A gantry's lifting motor and gearbox hang on an upright gear plate whose upper part stands free. Please tie it to the carriage's tower beside it. When the carriage brakes, the gear plate's top pushes with about 630 N along x. Both tops are level. With x from the carriage's middle and y back from the front rail's seat, the gear plate's top covers x = -170 to -150, y = -124 to 26, with M8 threads at x = -160, y = -85 and -35. The tower's covers x = -58 to 150, y = -77 to -55, with M8 threads at x = -28, 42 and 112, y = -65. A column slides past in front: its side is at x = -110, its rack reaches back to y = -91. Two cable-chain posts stand on top, on M6 at x = -2 and 38, y = -25, and x = 106 and 136, y = -5. 100 a year.

Left alone, the free top of the gear plate would bend across its thin side at every stop. A flat plate lying on both tops carries the 630 N in its own plane. Five M8 screws hold it by friction.

I cut it from 20 mm 6061-T6 by laser, then drill, tap and mill it round in one set-up. The thickness gives the chain posts' M6 threads 14 of depth.

The outline follows the column. Beside it, the plate reaches forward to y = -124 over the gear plate and stops 4 short of the column's side. Behind it, the front edge steps back to y = -84, which leaves 7 to the rack. At the back it runs to y = 26 and carries both posts. One rear corner is cut off at a slant.

CAD program (CadQuery, mm):

```python
"""Top plate. Ties the gear plate to the tower."""

import cadquery as cq

PITCH = {4: 0.7, 5: 0.8, 6: 1, 8: 1.25, 10: 1.5, 12: 1.75}
TAP_DRILL = {4: 3.3, 5: 4.2, 6: 5, 8: 6.8, 10: 8.5, 12: 10.2}
CLEARANCE = {4: 4.5, 5: 5.5, 6: 6.6, 8: 9, 10: 11, 12: 13.5}
BLOCK_35 = dict(h=55, gap=7.5, w=70, body=70, flange=12, long=138, steel=106, holes=(72, 50), screw=8, deep=12)


def grid(us, vs):
    return [(u, v) for u in us for v in vs]


PLATE_T, PLATE_BACK = 20, -BLOCK_35["h"]  # the thickness of this plate and of the gear plate; the y of the tower's back
TOWER_X = (-58, 150)
PLATE_MIDDLE = PLATE_BACK - PLATE_T / 2
GEAR_PLATE_X = -170
GEAR_PLATE_Y = (-124, 26)
GEAR_PLATE_MIDDLE = GEAR_PLATE_X + PLATE_T / 2
TOP_PLATE = [(-175, -124, 6), (-114, -124, 3), (-114, -84, 6), (TOWER_X[1], -84, 6), (TOWER_X[1], GEAR_PLATE_Y[1], 6), (-120, GEAR_PLATE_Y[1], 6), (-175, -30, 6)]
TOP_INTO_GEAR_PLATE = grid([GEAR_PLATE_MIDDLE], (-85, -35))
TOP_INTO_TOWER = grid((-28, 42, 112), [PLATE_MIDDLE])
X_POST_X = 18
X_POST_SCREWS = grid((X_POST_X - 20, X_POST_X + 20), [-25])
Z_POST_SCREWS = grid((106, 136), [-5])


def outlined(corners, thickness):
    """A plate through corners (x, y, radius)."""
    body = cq.Workplane("XY").polyline([c[:2] for c in corners]).close().extrude(thickness)
    for x, y, radius in corners:
        body = body.edges(cq.selectors.NearestToPointSelector((x, y, thickness / 2))).fillet(radius)
    return body


def tapped(places, size, deep):
    """A blind thread; the drill goes three pitches deeper."""
    return places.cboreHole(TAP_DRILL[size], size, deep, deep + 3 * PITCH[size])


plate = outlined(TOP_PLATE, PLATE_T)
plate = (
    plate.faces(">Z")
    .workplane(origin=(0, 0, PLATE_T))
    .pushPoints(TOP_INTO_GEAR_PLATE + TOP_INTO_TOWER)
    .hole(CLEARANCE[8])
)
plate = tapped(
    plate.faces(">Z").workplane(origin=(0, 0, PLATE_T)).pushPoints(X_POST_SCREWS + Z_POST_SCREWS), 6, 14
)

result = plate
```
